We need 3,000 a year of the part that closes the rear of a servo motor, supports its rear bearing and carries its brake, at about 105 °C and in coolant spray. From its joint with the frame (160 mm register, four M8 on a 187 mm circle from 31°), the 72 × 19 mm bearing starts at 26 mm, carries 820 N and must slide 0.3 mm against a wave washer 3 mm high; the brake, 146 mm outside, 82 mm bore and 42 mm long, ends at 47 mm, is held by three M6 on a 135 mm circle from 30° and passes on up to 120 N m. An encoder cover of 73 mm bore seats at 53 mm with four M4 at 54 × 88 mm, an encoder spring seats at 56.5 mm with two M3 on a 66 mm circle, and a 39 × 45 mm box for the brake's leads, with four M3 at 30 × 36 mm, sits 87 mm above the axis, centred at 21 mm.

Many seats on one thin-walled body suit a die casting in A380. The die opens along the axis, and one slide from above forms the window for the brake's leads.

A hub stands inside the brake. Its bore holds the bearing and its outside, 81.9 mm, centres the brake, so the two share the same length. The wall between them is about 5 mm, and 3.3 mm at the groove in the bore.

The bearing seat is H6, so the ring can slide. That groove, 75.2 mm in diameter, squeezes a 2 mm O-ring by 0.4 mm on the ring to stop it creeping.

The blocks round the M8 screws are hollowed from the rear to walls of about 3 mm, thinning to about 1.7 mm beside the holes at the screw heads, which avoids thick, porous lumps. Behind the washer's seat the wall is 8.5 mm thick. The M3 holes stop 1.7 mm short of that seat, less the drill's point, so their depth needs watching.

Seats, sealing faces and holes are machined; the rest stays as cast, with draft. The M6 and M4 holes run through into the brake's room outside the cover's bore, so against the spray the M6 need sealing rings under their heads and the M4 thread lock.

The model, in build123d:

```python
"""Rear bracket. z runs to the rear from its joint with the frame, and y is up.
Names that end in _S, and the s of BRAKE, are measured from the face of the motor's front flange instead."""

import math
from functools import cache
from build123d import *

STOCK = 0.6
DRAFT = 1.5
CORE_DRAFT = 2
FIN_DRAFT = 1
PITCH = {2.5: 0.45, 3: 0.5, 4: 0.7, 5: 0.8, 6: 1, 8: 1.25, 16: 2}
CLEAR = {2.5: 2.7, 3: 3.4, 4: 4.5, 5: 5.5, 6: 6.6, 8: 9}
GASKET_GAP = 0.8
FRAME_S, FRAME_L, FRAME_BORE = 20, 264, 160
FRAME_HALF, FRAME_ARM, FRAME_R = 89, 55, 88  # a cross, with arcs between its arms
FIN_PITCH = 7.7
BOLT_PCD = 187
BOLT_ANGLE = 31
SPIGOT_D, SPIGOT_L = FRAME_BORE - 0.01, 5  # centres the rotor in the stator
FLANGE = 180
FLANGE_DIAGONAL = 230
REAR_BEARING, REAR_BEARING_S = (30, 72, 19), 310  # 6306
WAVE_H = 3
CREEP_GROOVE_D = 75.2
CREEP_GROOVE_W = 2.65
CREEP_GROOVE_AT = 8
BRACKET_S, BRACKET_L, BRACKET_PLATE = FRAME_S + FRAME_L, 53, 5
BRACKET_D, BRACKET_END_D, BRACKET_BEVEL = 163, 150, 46
BRACKET_ROOM_D, BRACKET_FLOOR, BRACKET_PAD_D, BRACKET_OPENING = 152, 47, 116, 40
BLOCK_L, BLOCK_FROM, BLOCK_OUT = 44, 27, 88.5  # bolt blocks
BLOCK_WALL, BLOCK_BOSS_D, DECK_POCKET, POCKET_DRAFT = 3.2, 13, 21, 1.3
DECK_HALF, DECK_H, DECK_L = 44, 87, BLOCK_L  # seat of the brake box
BRACKET_FINS, BRACKET_FIN_TOP, BRACKET_FIN_T, BRACKET_FIN_BEVEL = 10, 2.5 * FIN_PITCH, 3.4, 35
RING_D, RING_BORE, RING_H = 73, 59, 3.5  # pilot of the cover and seat of the encoder spring
DECK_WINDOW = (37, 34)  # way of the brake leads
BRAKE_D = 146
BRAKE_BORE = 82
BRAKE_PCD = 135
BRAKE_SCREWS = 3
BRAKE_ANGLE = 30
COVER_SCREWS = (54, 88)  # apart, across and up
LEAF_PCD = 66
BRAKE_BOX_H = 17
BRAKE_BOX_SCREWS = (30, 36)
BRAKE_BOX_H0 = DECK_H + GASKET_GAP
BRAKE = dict(s=305, base=BRAKE_BOX_H0 + BRAKE_BOX_H + GASKET_GAP, top=123, shell=15.9, bore=12, back=15, flange=25.4, t=2.4, holes=18.3, screw=3, pin=1.6, tpi=24,
             contacts=[(1.4, -2.4), (1.4, 2.4), (-2.8, 0)])  # 10SL-3
UP, DOWN = (Align.CENTER, Align.CENTER, Align.MIN), (Align.CENTER, Align.CENTER, Align.MAX)


def polar(radius, degrees):
    return radius * math.cos(math.radians(degrees)), radius * math.sin(math.radians(degrees))


def ring_of(diameter, count, start=0):
    return [polar(diameter / 2, start + 360 * k / count) for k in range(count)]


def corners_of(length, width):
    return [(a * length / 2, b * width / 2) for a, b in ((1, 1), (-1, 1), (-1, -1), (1, -1))]


def lean(depth, degrees=CORE_DRAFT):
    """What a diameter loses to draft over this depth."""
    return 2 * depth * math.tan(math.radians(degrees))


def chamfered(profile):
    """Corners (diameter, z) of a turned profile; a third number is a chamfer there."""
    out = []
    for k, (d, z, *size) in enumerate(profile):
        for other in (profile[k - 1], profile[(k + 1) % len(profile)]) if size else ():
            share = size[0] / math.hypot((other[0] - d) / 2, other[1] - z)
            out.append((d + (other[0] - d) * share, z + (other[1] - z) * share))
        out += [] if size else [(d, z)]
    return out


def outline(points):
    """A sketch through corners (x, y), given in order either way round; a third number rounds that corner."""
    with BuildSketch() as sketch:
        Polygon(*[p[:2] for p in points], align=None)
        for radius in sorted({p[2] for p in points if len(p) > 2}):
            spots = [p for p in points if p[2:] == (radius,)]
            fillet([v for v in sketch.vertices() if any(math.hypot(v.X - p[0], v.Y - p[1]) < 1e-5 for p in spots)], radius)
    return sketch.sketch


def half(profile):
    """Half section of a turned profile, for a revolve about z."""
    return Plane.XZ * outline([(d / 2, z) for d, z in chamfered(profile)])


def cast_half(profile):
    """The same for a casting: a third number rounds that corner."""
    return Plane.XZ * outline([(d / 2, *rest) for d, *rest in profile])


def annulus(outside, bore, z=0):
    with BuildSketch(Plane.XY.offset(z)) as sketch:
        Circle(outside / 2)
        Circle(bore / 2, mode=Mode.SUBTRACT)
    return sketch.sketch


def cross(reach, arm, radius, z):
    """Outline of the frame and of what bolts to it."""
    with BuildSketch(Plane.XY.offset(z)) as sketch:
        RectangleRounded(2 * reach, 2 * arm, 2)
        RectangleRounded(2 * arm, 2 * reach, 2)
        Circle(radius)
    return sketch.sketch


def core_depth(size, thread, spare=3):
    return thread + spare * PITCH[size]


def drilled(diameter, depth):
    Cylinder(diameter / 2, depth, align=DOWN, mode=Mode.SUBTRACT)


def tapped(size, thread, spare=3):
    """A blind tapped hole at each current location."""
    drilled(size, thread)
    drilled(size - PITCH[size], core_depth(size, thread, spare))


def on_rear(z, spots):
    return Locations(*[(x, y, z) for x, y in spots])


def on_top(height, spots):
    """Spots (x, z) on a face that looks up."""
    return Locations(*[Location((x, height, z), (-90, 0, 0)) for x, z in spots])


BOLTS = ring_of(BOLT_PCD, 4, BOLT_ANGLE)
BRAKE_HOLES = ring_of(BRAKE_PCD, BRAKE_SCREWS, BRAKE_ANGLE)
COVER_HOLES = corners_of(*COVER_SCREWS)
LEAF_HOLES = ring_of(LEAF_PCD, 2)
BRAKE_BOX_HOLES = corners_of(*BRAKE_BOX_SCREWS)
DECK_Z = BRAKE["s"] - BRACKET_S


def seen_from_axis(spots, z):
    """Spots (x, y) of an upright piece as (x, z) of the piece under it."""
    return [(-y, z - x) for x, y in spots]


BRACKET_HUB_Z = REAR_BEARING_S - BRACKET_S
BRACKET_SEAT_Z = BRACKET_HUB_Z + REAR_BEARING[2] + WAVE_H
BRACKET_HUB_D, CREEP_GROOVE_Z = BRAKE_BORE - 0.1, BRACKET_HUB_Z + CREEP_GROOVE_AT


def room_with_bosses(length, width, spots, boss_d, z):
    """The inside of a box, with a screw boss merged into each corner."""
    with BuildSketch(Plane.XY.offset(z)) as room:
        Rectangle(length, width)
        with Locations(*[(x + math.copysign(boss_d / 2, x), y + math.copysign(boss_d / 2, y)) for x, y in spots]):
            RectangleRounded(2 * boss_d, 2 * boss_d, boss_d / 2, mode=Mode.SUBTRACT)
    return room.sketch


def slide_room(size, spots, top, depth, z):
    """A room with screw bosses, which a slide forms from above"""
    with BuildPart() as core:
        extrude(Location((0, top, z), (-90, 0, 0)) * room_with_bosses(*size, spots, 6, 0), -depth, taper=CORE_DRAFT)
    return core.part


def deck_core():
    return slide_room(DECK_WINDOW, corners_of(*BRAKE_BOX_SCREWS[::-1]), DECK_H + 1.5, DECK_H - FRAME_ARM - 10, DECK_Z)


def bracket_room():
    """Brake room with its pad, bearing hub and shaft opening"""
    front, hub, floor, seat_d = -SPIGOT_L - STOCK, BRACKET_HUB_Z - STOCK, BRACKET_FLOOR + 0.5, REAR_BEARING[1] - STOCK
    walls = [(BRACKET_ROOM_D, front), (BRACKET_ROOM_D - lean(floor - front, DRAFT), BRACKET_FLOOR - STOCK, 0.8), (BRACKET_PAD_D + 1, BRACKET_FLOOR - STOCK), (BRACKET_PAD_D, floor),
             (BRACKET_HUB_D + STOCK + lean(floor - hub, DRAFT), floor), (BRACKET_HUB_D + STOCK, hub), (seat_d, hub), (seat_d - lean(REAR_BEARING[2], DRAFT), BRACKET_SEAT_Z - STOCK, 1),
             (BRACKET_OPENING + 0.6, BRACKET_SEAT_Z - STOCK), (BRACKET_OPENING, BRACKET_L)]
    with BuildPart() as room:
        revolve(cast_half([(0, front), *walls, (0, BRACKET_L)]), Axis.Z)
    return room.part


def block_pockets():
    """Bolt blocks and deck are cored from the rear"""
    with BuildSketch(Plane.XY.offset(BLOCK_L + 5)) as pockets:
        with PolarLocations(0, 4):
            with Locations((FRAME_ARM, BLOCK_FROM + BLOCK_WALL)):
                Rectangle(BLOCK_OUT - BLOCK_WALL - FRAME_ARM, FRAME_ARM - BLOCK_FROM - 2 * BLOCK_WALL, align=Align.MIN)
        with Locations(*[(side * (DECK_POCKET + DECK_HALF - BLOCK_WALL) / 2, FRAME_ARM) for side in (-1, 1)]):
            Rectangle(DECK_HALF - BLOCK_WALL - DECK_POCKET, BLOCK_OUT - BLOCK_WALL - FRAME_ARM, align=(Align.CENTER, Align.MIN))
        Circle(BRACKET_D / 2 - 0.8, mode=Mode.SUBTRACT)
        with Locations(*BOLTS):
            Circle(BLOCK_BOSS_D / 2, mode=Mode.SUBTRACT)
        fillet(pockets.vertices(), 1.5)
    return pockets.sketch


@cache
def bracket_casting():
    front, rear = -SPIGOT_L - STOCK, BRACKET_L + STOCK
    with BuildPart() as fins:
        with BuildSketch(Plane.XY.offset(BRACKET_PLATE)):
            with Locations(*[(0, BRACKET_FIN_TOP - k * FIN_PITCH) for k in range(BRACKET_FINS)]):
                Rectangle(FRAME_HALF - 0.5, BRACKET_FIN_T, align=(Align.MIN, Align.CENTER))
        extrude(amount=BRACKET_L - BRACKET_PLATE, taper=FIN_DRAFT)
        revolve(half([(BRACKET_END_D - 4, 0), (2 * FRAME_R, 0), (2 * FRAME_R - lean(BRACKET_FIN_BEVEL, DRAFT), BRACKET_FIN_BEVEL), (BRACKET_END_D, BRACKET_L - 1), (BRACKET_END_D - 4, BRACKET_L - 1)]), Axis.Z, mode=Mode.INTERSECT)
    with BuildPart() as bracket:
        extrude(cross(FRAME_HALF, FRAME_ARM + 0.5, FRAME_R + 0.5, -STOCK), BRACKET_PLATE + STOCK, taper=DRAFT)
        revolve(cast_half([(0, front), (SPIGOT_D + STOCK, front), (SPIGOT_D + 2 * STOCK, 0), (BRACKET_D, 0), (BRACKET_D - lean(BRACKET_BEVEL, FIN_DRAFT), BRACKET_BEVEL, 4), (BRACKET_END_D, rear),
                           (RING_D + 2 * STOCK, rear), (RING_D + STOCK, rear + RING_H), (RING_BORE + 0.5, rear + RING_H), (RING_BORE, BRACKET_L, 1), (0, BRACKET_L)]), Axis.Z)
        with PolarLocations(0, 2):
            add(fins.part)
        with BuildSketch(Plane.XY.offset(BRACKET_PLATE)):  # bolt blocks
            with PolarLocations(0, 4):
                with Locations((FRAME_ARM, BLOCK_FROM)):
                    RectangleRounded(BLOCK_OUT - FRAME_ARM, FRAME_ARM - BLOCK_FROM, 2, align=Align.MIN)
        extrude(amount=BLOCK_L - BRACKET_PLATE, taper=FIN_DRAFT)
        with BuildSketch(Plane.XY.offset(BRACKET_PLATE)):  # deck
            with Locations((0, FRAME_ARM)):
                RectangleRounded(2 * DECK_HALF, DECK_H + 1 - FRAME_ARM, 2, align=(Align.CENTER, Align.MIN))
        extrude(amount=DECK_L - BRACKET_PLATE, taper=FIN_DRAFT)
        extrude(block_pockets(), BRACKET_PLATE - BLOCK_L - 5, taper=POCKET_DRAFT, mode=Mode.SUBTRACT)
        with on_rear(-STOCK, BOLTS):
            Cone(CLEAR[8] / 2 - 1.2, CLEAR[8] / 2 - 0.3, BLOCK_L + STOCK, align=UP, mode=Mode.SUBTRACT)
        add(bracket_room(), mode=Mode.SUBTRACT)
        add(deck_core(), mode=Mode.SUBTRACT)
    return bracket.part


BRACKET_FRONT = [(BRACKET_ROOM_D - 2, -SPIGOT_L), (SPIGOT_D, -SPIGOT_L, 0.8), (SPIGOT_D, 0), (FLANGE_DIAGONAL, 0)]
BRACKET_REAR = [(RING_BORE - 2, BRACKET_L + RING_H), (RING_D - 0.05, BRACKET_L + RING_H, 0.5), (RING_D - 0.05, BRACKET_L), (BRACKET_END_D + 4, BRACKET_L)]
BRACKET_BORE = [(BRAKE_BORE + 4, BRACKET_HUB_Z), (REAR_BEARING[1], BRACKET_HUB_Z, 0.8), (REAR_BEARING[1], BRACKET_SEAT_Z), (BRACKET_OPENING - 2, BRACKET_SEAT_Z)]
BRACKET_MILLED = [(BRACKET_HUB_D - 1, BRACKET_HUB_Z), (BRACKET_HUB_D, BRACKET_HUB_Z + 0.5), (BRACKET_HUB_D, BRACKET_FLOOR), (BRAKE_D + 1, BRACKET_FLOOR)]
DECK_HOLES, DECK_THREAD, LEAF_THREAD = seen_from_axis(BRAKE_BOX_HOLES, DECK_Z), 8.5, 6
LEAF_SPARE = 1.6  # the core hole stops short of the wave washer's seat

with BuildPart() as bracket:
    add(bracket_casting())
    revolve(half([*BRACKET_FRONT, (BRACKET_FRONT[-1][0], -10), (BRACKET_FRONT[0][0], -10)]), Axis.Z, mode=Mode.SUBTRACT)
    revolve(half([*BRACKET_REAR, (BRACKET_REAR[-1][0], 60), (BRACKET_REAR[0][0], 60)]), Axis.Z, mode=Mode.SUBTRACT)
    revolve(half([*BRACKET_BORE, (BRACKET_BORE[-1][0], 20), (BRACKET_BORE[0][0], 20)]), Axis.Z, mode=Mode.SUBTRACT)
    revolve(half([*BRACKET_MILLED, (BRAKE_D + 1, BRACKET_HUB_Z)]), Axis.Z, mode=Mode.SUBTRACT)
    extrude(annulus(CREEP_GROOVE_D, BRACKET_OPENING, CREEP_GROOVE_Z), CREEP_GROOVE_W, mode=Mode.SUBTRACT)
    with Locations((0, DECK_H, 0)):  # the whole top is milled flat for the gasket
        Box(FLANGE, 5, 2 * BRACKET_L, align=(Align.CENTER, Align.MIN, Align.CENTER), mode=Mode.SUBTRACT)
    with on_rear(BLOCK_L, BOLTS):
        drilled(CLEAR[8], BLOCK_L)
    for spots, diameter in ((BRAKE_HOLES, CLEAR[6]), (COVER_HOLES, 4)):
        with on_rear(BRACKET_L, spots):
            drilled(diameter, BRACKET_L - BRACKET_FLOOR)
    with on_rear(BRACKET_L + RING_H, LEAF_HOLES):
        tapped(3, LEAF_THREAD, LEAF_SPARE)
    with on_top(DECK_H, DECK_HOLES):
        tapped(3, DECK_THREAD)

result = bracket.part
```
